- Closes the front of a snow rover's hull and holds a clear camera dome. One a year.
- s runs along the outer surface from the chin, x from the centreline, in mm.
- Surface: straight to s 40, then R228.
- Neighbours flush with it: the belly's edge at s 37 and the roof's edge at s 280.5. The roof is 402 wide.
- Behind it: two ribs 35 wide, centred at x ±107.5, each with a 4 hole at s 56 that takes an M3 fixing. They are reached from inside only. Elastic sealant bonds the skin to them over its whole length.
- Dome: centred at s 210, part of a ball, 80 across level with the skin at s 210 and 83 where the skin curves back above and below. Its flange, 116 square, lies behind the skin. M3 screws sit 50 from its centre, above, below and to each side.
- Wheels turn beyond x ±219.
- Wind, driven snow, a hand's push; −40 °C.

The surface curves one way only, so flat sheet can be rolled to it without a tool. I use 1 mm 5052, laser-cut with every hole and then rolled to R228 outside.

It runs from s 38 to s 279.5, which leaves a gap of 1 mm to both the belly and the roof. At 402 mm it is as wide as the roof and stays 18 mm clear of the wheels on each side.

The dome comes through an 84 mm hole. At the sides 1.6 mm is free, but above and below, where the skin curves back to a wider part of the dome, only 0.5 mm. Its screws let it shift that far, so it is centred in the hole before they are tightened. Its flange stays behind the skin. Four 4 mm holes give its M3 screws some play, which a plastic flange in the cold needs.

The ribs can be reached only from inside. So the skin has two 3 mm holes at s 56 for pressed-in M3 studs, which pass through the ribs and take nuts there. They hold only the chin end; from there up to the roof the sealant on the ribs holds the skin.

The model, in CadQuery:

```python
"""Nose skin."""

from math import cos, degrees, radians, sin
import cadquery as cq

SKIN_T = 1
NOSE_R = 228
CHIN_ANGLE, CHIN_LIP = 46, 40
HULL_W, TAIL_W = 402, 250
SEAM_GAP = 1
RIB_W = 35
SKIN_STUD = 56
SKIN_HOLE_D = 4
DOME_DROP = 13
DOME_HOLE = 84
DOME_SCREW_R = 50
PANEL_FIRST = 115
PANEL_PITCH = 116
RIB_X = (TAIL_W - RIB_W) / 2
NOSE_TIP = CHIN_LIP + NOSE_R * radians(CHIN_ANGLE)
CHIN_SEAM = CHIN_LIP - 2
NOSE_JOINT = NOSE_TIP + PANEL_FIRST - PANEL_PITCH / 2
SIDES = (-1, 1)


def polar(radius, angle):
    return cq.Vector(radius * cos(radians(angle)), radius * sin(radians(angle)))


def nose_angle(station):
    """Direction of the outward normal, station mm along the skin from the chin, on the nose's radius."""
    return 180 - degrees((station - NOSE_TIP) / NOSE_R)


def on_hull(station, x=0):
    """A plane on the skin, with z pointing out of the hull."""
    normal = polar(1, nose_angle(station))
    return cq.Plane(origin=(x, NOSE_R * normal.x, NOSE_R * normal.y), xDir=(1, 0, 0), normal=(0, normal.x, normal.y))


DOME_STATION = NOSE_TIP - DOME_DROP
DOME_SCREW_SPOTS = [(DOME_STATION, side * DOME_SCREW_R) for side in SIDES] + [(DOME_STATION + side * DOME_SCREW_R, 0) for side in SIDES]

chin = nose_angle(CHIN_LIP)
joint = nose_angle(NOSE_JOINT - SEAM_GAP / 2)
middle = (chin + joint) / 2
lip = polar(CHIN_LIP - CHIN_SEAM, chin + 90)
inner_r = NOSE_R - SKIN_T

skin = (
    cq.Workplane("YZ")
    .moveTo(*(polar(NOSE_R, chin) + lip).toTuple()[:2])
    .lineTo(*polar(NOSE_R, chin).toTuple()[:2])
    .threePointArc(polar(NOSE_R, middle).toTuple()[:2], polar(NOSE_R, joint).toTuple()[:2])
    .lineTo(*polar(inner_r, joint).toTuple()[:2])
    .threePointArc(polar(inner_r, middle).toTuple()[:2], polar(inner_r, chin).toTuple()[:2])
    .lineTo(*(polar(inner_r, chin) + lip).toTuple()[:2])
    .close()
    .extrude(HULL_W / 2, both=True)
)

for spots, d in (
    ([(DOME_STATION, 0)], DOME_HOLE),
    (DOME_SCREW_SPOTS, SKIN_HOLE_D),
    ([(SKIN_STUD, side * RIB_X) for side in SIDES], 3),
):
    for station, x in spots:
        skin = skin.cut(cq.Workplane(on_hull(station, x)).circle(d / 2).extrude(10, both=True))

result = skin
```
